Two inductive heads must watch a steel lug inside a gripper's head. Design what holds them.

Datum: the head's side face, level with the shaft, Y up, Z forward. The lug passes 10 mm inside the face. The heads are 9 mm across and 9 mm long, sense up to 2 mm, and belong at Y 4 and −37.5; both must shift together by 1 mm either way for setting. Metal close beside them disturbs them. Their 2 mm leads, 95 and 110 mm long, cannot be shortened and go into a sensor block outside, whose 4 mm peg enters 3 mm at Y −11.

The window is 9.5 mm deep, Y −44.5 to 11, Z ±10.4. In its front half a wall stays from Y −29.5 to −22.2. Above, a recess 6 mm deep runs to Y 22.5, Z 0 to −9.6, with an M3 thread at Y 17, Z −4.8. 600 a year, some oil.

The part needs two seats, a store for spare lead and a setting slide, with no metal near the heads. Printing it from PA12 powder gives all of this in one piece, without a mould for 600 a year.

The seats are 9.3 mm across, which leaves room for glue and for the scatter of the print. A 0.5 mm lip stops each head 1 mm from the lug, half its range.

Between the seats lies a round well, 18.8 mm across, with a 10 mm core. A duct leads from each head into it, and both leads coil round the core at full length instead of being bent sharply.

The body is 53.5 mm long in a 55.5 mm window, so it slides 1 mm either way. It is notched round the wall in the front half by the same margin. An ear in the recess has a slot for one M3 screw, with its head sunk in a pocket. A second slot, in the core, lets the block's peg stay still while the carrier moves.

The model, in CadQuery:

```python
"""Sensor carrier. Its origin is on the head's side, level with the shaft; it is drawn in the middle of its travel."""

from math import acos, cos, degrees, dist, radians, sin
import cadquery as cq

LEAD = 0.4  # lead-in chamfers and broken edges
CLEARANCE = {3: 3.4, 4: 4.5, 5: 5.5}
BORE_TOP = 70
STROKE = 34.75
ROOF_GAP = 0.75
ROD_L = 52
PISTON_TOP = BORE_TOP - ROOF_GAP
OFFSET, SHAFT_Z = 22.5, 127
NECK_W = 51
HEAD_RIGHT = OFFSET + NECK_W / 2
END_L = 23
TARGET_DROP = 13
CHAMBER_RIGHT = 38.5
PIN_Y = PISTON_TOP + ROD_L + END_L - SHAFT_Z


def polar(radius, angle):
    return radius * cos(radians(angle)), radius * sin(radians(angle))


PEG_D, PEG_L = 4, 3  # keeps the block from turning
PROBE_D, PROBE_L, PROBE_LIP, PROBE_GLUE = 9, 9, 0.5, 0.3
SHUT_SIGNAL, OPEN_SIGNAL = 0.25, 3  # the lug's stroke left when the upper head ("closed") and the lower head ("open") switch
PROBE_Y = (PIN_Y - TARGET_DROP - SHUT_SIGNAL, PIN_Y - STROKE - END_L + OPEN_SIGNAL)
SCREW_BOSS = (-29.5, -22.25)  # the front half's wall stays here, for the block's screw
CARRIER_W, CARRIER_Y, CARRIER_PLAY, TRIM = 20.4, (-43.5, 10), 0.2, 1
WELL_Y, WELL_D, WELL_FLOOR, CORE_D = -11, 18.8, 1, 10
DUCT_W = 2.4
COIL_R = (6.2, 8.3)
EAR_W = 9.6
EAR_T = 6
EAR_FLOOR = 3
EAR_END = 20.5
EAR_EDGE = 0.5
EAR_SCREW, EAR_POCKET = (17, -4.8), 7.3
CARRIER_T = HEAD_RIGHT - CHAMBER_RIGHT


def lead_turn(probe_y, radius):
    """Where a head's lead meets its coil: the angle in the well, from +Y toward +Z, and the point as (Y, Z)."""
    angle = (0 if probe_y > WELL_Y else 180) + degrees(acos(radius / abs(probe_y - WELL_Y)))
    y, z = polar(radius, angle)
    return angle, (WELL_Y + y, z)


w, (foot, top), (low, high), back = CARRIER_W / 2, CARRIER_Y, SCREW_BOSS, -CARRIER_PLAY

plate = (
    cq.Workplane("YZ")
    .polyline([(foot, -w), (top, -w), (top, w), (high + TRIM, w), (high + TRIM, back), (low - TRIM, back), (low - TRIM, w), (foot, w)])
    .close()
    .extrude(-CARRIER_T)
)
ear = (
    cq.Workplane("XY", origin=(0, 0, back))
    .polyline([(0, top), (0, EAR_END), (EAR_EDGE - EAR_T, EAR_END), (-EAR_T, EAR_END - EAR_EDGE), (-EAR_T, top)])
    .close()
    .extrude(-(EAR_W - 2 * CARRIER_PLAY))
)
carrier = (
    plate.union(ear)
    .faces(">X").workplane(origin=(0, 0, 0))
    .pushPoints([(y, 0) for y in PROBE_Y])
    .cboreHole(PROBE_D - 2 * PROBE_LIP, PROBE_D + PROBE_GLUE, PROBE_L)
    .faces(">X").edges("%CIRCLE").chamfer(LEAD)
)

# the well for the spare lead, and a duct from each head
well_depth = CARRIER_T - WELL_FLOOR
well = cq.Workplane("YZ").moveTo(WELL_Y, 0).circle(WELL_D / 2).extrude(-well_depth)
for y, radius in zip(PROBE_Y, COIL_R):
    angle, end = lead_turn(y, radius)
    duct = (
        cq.Workplane("YZ")
        .moveTo((y + end[0]) / 2, end[1] / 2)
        .slot2D(dist((y, 0), end) + DUCT_W, DUCT_W, angle + 90)
        .extrude(-well_depth)
    )
    well = well.union(duct)
core = cq.Workplane("YZ").moveTo(WELL_Y, 0).circle(CORE_D / 2).extrude(-well_depth)
carrier = carrier.cut(well.cut(core))

for centre, width, depth in (((WELL_Y, 0), PEG_D + CARRIER_PLAY, PEG_L + 0.5), (EAR_SCREW, EAR_POCKET, EAR_T - EAR_FLOOR), (EAR_SCREW, CLEARANCE[3], EAR_T)):
    carrier = carrier.cut(cq.Workplane("YZ").moveTo(*centre).slot2D(width + 2 * TRIM, width).extrude(-depth))

result = carrier
```
